- Outer half of a toy robot's hollow left arm: the side that everyone sees.
- Datum: shoulder axis, on the plane of the inner plate's outer face. Down is along the upper arm.
- The inner plate, 0.25 thick, closes the arm. A flange 2 high runs round the shell with a 0.15 gap. The outline inside that gap is 12.6 wide, from 7 above the axis to an elbow 15 below it. The forearm bends 45° forward to a wrist about 8.3 wide, then a round hand, 14.4 across, centred 24 from the elbow.
- The plate has notches 5 wide on both edges, 8 below the axis, and at ±70° from the forearm's line round the hand.
- The shoulder wire's end stands 2.2 into the shell.
- Room outward: 10.
- Finger pressure only; coloured; indoors.
- 2,000 a year.

A bent, hollow shape with a closed outer face calls for a drawn part. I use 0.25 mm DC01, 6.75 mm deep, which clears the wire's end and stays within the 10 mm of room. Edges of 1.3 mm radius suit both the drawing and the fingers.

A plain slab would look dead, so the face curves away along the forearm on a 100 mm radius. The shell is about 5.1 mm deep at the hand's centre, where a second stroke adds a dimple 0.5 mm deep.

Trimming the rim leaves four tabs, 3.5 mm wide, which pass the plate's notches and fold over it. The two on the straight edges reach 2 mm. The two on the round hand reach only 1.5 mm, because a tab on a curved wall has to narrow as it folds inward. These two lie bare on the inner side of the hand, where square corners can scratch a finger, so their free corners are rounded to 0.6 mm, like those of the other two.

The part in CadQuery (millimetres):

```python
"""Left arm shell."""

from math import acos, cos, degrees, radians, sin, tan
import cadquery as cq

TIN = 0.25
FOLD = 0.125  # inside radius of tabs that are folded after fitting
TAB_REACH, TAB_CORNER = 2, 0.6
SHORT_REACH = 1.5
ARM_W, ARM_TOP, UPPER_ARM, ELBOW_ANGLE = 12.6, 7, 15, 45
CUFF_AT, WRIST_AT, WRIST_W, HAND_AT, HAND_D = 13.8, 19, 4, 24, 14.4
ARM_H, ARM_CORNER_R, ARM_EDGE_R = 6.75, 2, 1.3
ARM_TAPER_FROM, ARM_TAPER_R = 6, 100
DIMPLE_R, DIMPLE_DEPTH = 7, 0.5
ARM_TAB_W = 3.5
ARM_TAB_DOWN = 8
HAND_TAB_ANGLE = 70
Z = cq.Vector(0, 0, 1)
SIDES = (1, -1)


def radial(radius, angle):
    return cq.Vector(radius * cos(radians(angle)), radius * sin(radians(angle)), 0)


def bent(wall, rise, reach):
    """The section of a folded tab: down from rise along the middle of a wall, then inward by reach."""
    return (
        wall.moveTo(TIN / 2, rise)
        .lineTo(TIN / 2, FOLD - TIN)
        .tangentArcPoint((-TIN / 2 - FOLD, -2 * TIN), relative=False)
        .lineTo(-reach, -2 * TIN)
        .lineTo(-reach, -TIN)
        .lineTo(-TIN / 2 - FOLD, -TIN)
        .tangentArcPoint((-TIN / 2, FOLD - TIN), relative=False)
        .lineTo(-TIN / 2, rise)
        .close()
    )


def round_tab(d, width, aim):
    """A tab on the rim of a round wall d across, folded toward its axis."""
    wall = (d - TIN) / 2
    angle = degrees(width / wall)
    return (
        bent(cq.Workplane("XZ", origin=(wall, 0, 0)), 0, SHORT_REACH)
        .revolve(angle, (-wall, 0, 0), (-wall, 1, 0))
        .edges("|Z")
        .edges("<Z")
        .fillet(TAB_CORNER)  # square corners can scratch a finger
        .rotate((0, 0, 0), (0, 0, 1), aim - angle / 2)
    )


ALONG_FOREARM = radial(1, -90 - ELBOW_ANGLE)
ACROSS_FOREARM = Z.cross(ALONG_FOREARM)


def forearm(along, across=0):
    return cq.Vector(0, -UPPER_ARM, 0) + ALONG_FOREARM * along + ACROSS_FOREARM * across


HAND_TAB_AIMS = [side * HAND_TAB_ANGLE - 90 - ELBOW_ANGLE for side in SIDES]


def arm_blank():
    """The arm's plan at full height, with its corners rounded."""
    mitre = ARM_W / 2 * tan(radians(ELBOW_ANGLE / 2))
    edges = [
        [
            cq.Vector(side * ARM_W / 2, ARM_TOP, 0),
            forearm(-side * mitre, side * ARM_W / 2),
            forearm(CUFF_AT, side * ARM_W / 2),
            forearm(WRIST_AT, side * WRIST_W / 2),
        ]
        for side in SIDES
    ]
    points = [(p.x, p.y) for p in edges[0] + edges[1][::-1]]
    hand_plane = cq.Plane(origin=forearm(HAND_AT), xDir=ALONG_FOREARM * -1, normal=Z)
    hand = cq.Workplane(hand_plane).circle(HAND_D / 2).extrude(ARM_H)
    return (
        cq.Workplane("XY")
        .polyline(points)
        .close()
        .extrude(ARM_H)
        .union(hand)
        .edges("|Z")
        .fillet(ARM_CORNER_R)
    )


def arm_form(inset):
    form = arm_blank()
    if inset:
        form = (
            form.faces("<Z")
            .wires()
            .toPending()
            .offset2D(-inset)
            .extrude(ARM_H - inset, combine=False)
        )

    # the arm thins toward the hand
    lengthwise = cq.Plane(origin=forearm(0), xDir=ALONG_FOREARM, normal=ACROSS_FOREARM * -1)
    axis = cq.Vector(ARM_TAPER_FROM, ARM_H - ARM_TAPER_R, 0)
    inner, outer = ARM_TAPER_R - inset, ARM_TAPER_R + ARM_H
    middle, end = radial(inner, 80), radial(inner, 70)
    taper = (
        cq.Workplane(lengthwise)
        .center(axis.x, axis.y)
        .moveTo(0, inner)
        .threePointArc((middle.x, middle.y), (end.x, end.y))
        .lineTo(end.x, outer)
        .lineTo(0, outer)
        .close()
        .extrude(3 * ARM_W, both=True)
    )
    form = (
        form.cut(taper)
        .faces()
        .filter(lambda f: abs(f.normalAt().z) < 1e-3)
        .edges()
        .filter(lambda e: min(e.startPoint().z, e.endPoint().z) > 1)
        .fillet(ARM_EDGE_R - inset)
    )

    palm = degrees(acos((HAND_AT - ARM_TAPER_FROM) / ARM_TAPER_R))
    centre = lengthwise.toWorldCoords(axis + radial(ARM_TAPER_R + DIMPLE_R - DIMPLE_DEPTH, palm))
    dimple = cq.Workplane("XZ", origin=centre.toTuple()).sphere(DIMPLE_R + inset)
    return form.cut(dimple)


shell = arm_form(0).cut(arm_form(TIN))

arm_tab = (
    bent(cq.Workplane("XZ", origin=((ARM_W - TIN) / 2, -ARM_TAB_DOWN, 0)), TIN, TAB_REACH)
    .extrude(ARM_TAB_W / 2, both=True)
    .edges("|Z")
    .edges("<Z")
    .fillet(TAB_CORNER)
)
shell = shell.union(arm_tab).union(arm_tab.mirror("YZ"))

for aim in HAND_TAB_AIMS:
    shell = shell.union(round_tab(HAND_D, ARM_TAB_W, aim).translate(forearm(HAND_AT)))

result = shell
```
